- Fixed upright post on which the first swinging link of a table-mounted arm support turns.
- Datum: top of the steel mounting plate, 6 mm thick. It has a reamed 11 mm hole, countersunk 90° from below to 18.1 mm, and a key can reach it from below.
- Two ball bearings, 12 mm bore, 7 mm wide, inner rings 14.9 mm outside. Their outer faces lie 18.7 and 42.3 mm above the datum, with a spacer between the inner rings.
- The inner rings must be clamped endwise from above, without play.
- Tilting moment 41 N·m from any side; about 73 N·m for an instant if the support's lever hits its stop.
- Wiped with damp cloths. One per product, 800 a year.

The thinnest loaded section is the 12 mm journal: 41 N·m on 170 mm³ is 242 MPa, and the 73 N·m blow gives 430 MPa. Tempered 420 stainless yields at 600 MPa and needs no plating, so I turn the pin from that.

The countersink suits an M8 screw. A 1 mm spigot of 10.97 mm centres the pin, and a 16 mm neck gives the foot its width. With 15.6 kN in the screw the foot starts to open at 46 N·m. The blow will gape one edge briefly, but tipping the foot over its rim would take 125 N·m. A relief of 8.4 × 4 mm at the mouth clears the screw's plain shank.

Above, the neck steps down to 14.5 mm, so it touches only the inner ring. The journal stops at 41.8 mm, 0.5 mm inside the upper bearing, so an M5 end screw and washer clamp the rings and not the pin.

The part in CadQuery (millimetres):

```python
"""Base pin."""

import cadquery as cq

SWING_BEARING = (12, 21, 7, 14.9)  # 3801 without a cage: two rows of 20 balls of 2.38 bear 3.1 kN at rest
SLIP = 0.01
CHAMFER = 0.4
PIN_TIGHT = 0.03
TAP_DEPTH = 13
BASE_HOLE = 11
BASE_SCREW_D = 8
BASE_SPIGOT_L, BASE_MOUTH, BASE_TAP_DEPTH = 1, 9.6, 16.5
BASE_RELIEF_D, BASE_RELIEF_L = 8.4, 4  # room in the base pin for the plain shank under its screw's head
NECK_D, SHOULDER_D, LINK_Z = 16, 14.5, 30.5
SWING_FACE = 11.8
JOURNAL_SHORT = 0.5  # journals end so far inside their bearing, so that the end screws clamp the inner rings

JOURNAL_D = SWING_BEARING[0] - SLIP
JOURNAL_L = 2 * SWING_FACE - JOURNAL_SHORT
SEAT_Z = LINK_Z - SWING_FACE

pin = (
    cq.Workplane("XY")
    .workplane(offset=-BASE_SPIGOT_L)
    .circle((BASE_HOLE - PIN_TIGHT) / 2)
    .extrude(BASE_SPIGOT_L)
    .faces(">Z").workplane().circle(NECK_D / 2).extrude(SEAT_Z - 1)
    .faces(">Z").workplane().circle(SHOULDER_D / 2).extrude(1)
    .faces(">Z").workplane().circle(JOURNAL_D / 2).extrude(JOURNAL_L)
    .faces("<Z").edges().chamfer(0.2)
    .faces(">Z").edges().chamfer(CHAMFER)
)

pin = (
    pin.faces("<Z").workplane().hole(BASE_SCREW_D, BASE_TAP_DEPTH)  # M8
    .faces("<Z").workplane().cskHole(BASE_RELIEF_D, BASE_MOUTH, 90, BASE_RELIEF_L)
    .faces(">Z").workplane().hole(5, TAP_DEPTH)  # M5
)

result = pin
```
